A flat steel plate with a palletizing robot's supply sockets closes a window in the cast foot, and the joint must keep out hose water, and dust and short immersion to IP67. About the window's centre, the plate measures 320 x 128 mm and the window about 280 x 84 mm; eight M6 screws sit 50 and 150 mm to each side and 54 mm above and below, each inside a spacer ring 9 mm across that holds the plate 4 mm off the casting. That face of the casting is left rough, and 400 joints a year have to be sealed.

The rough face is the difficulty. A thin gasket would be crushed on the high spots and stand clear of the low ones. I take closed-cell EPDM foam, 6 mm thick, which the spacer rings let down to 4 mm. Those 2 mm of squeeze follow the casting's unevenness, and the rings keep anyone from crushing the foam by overtightening.

The outline is the plate's own, 320 x 128 mm with 10 mm corners, so it can be laid by eye. The window is 280 x 84 mm, which leaves a strip 20 to 22 mm wide all round. Holes of 9 mm fit the spacer rings and hold the gasket in place during assembly. At least 5.5 mm of foam remains on each side of every hole, so water that creeps in past a screw doesn't get through to the window.

It is cut flat by laser, with no die to buy.

The model, in CadQuery:

```python
"""Connector gasket."""

import cadquery as cq

PLATE_SCREWS = [(y, z) for y in (-150, -50, 50, 150) for z in (-54, 54)]  # about the middle of the connector plate
GASKET_T = 3
SPACER_D = 9
thickness = 2 * GASKET_T

window = (
    cq.Workplane("XY")
    .box(280, 84, thickness, centered=(True, True, False))
    .edges("|Z")
    .fillet(16)
)

result = (
    cq.Workplane("XY")
    .box(320, 128, thickness, centered=(True, True, False))
    .edges("|Z")
    .fillet(10)
    .faces(">Z")
    .workplane(origin=(0, 0, thickness))
    .pushPoints(PLATE_SCREWS)
    .hole(SPACER_D)
    .cut(window)
)
```
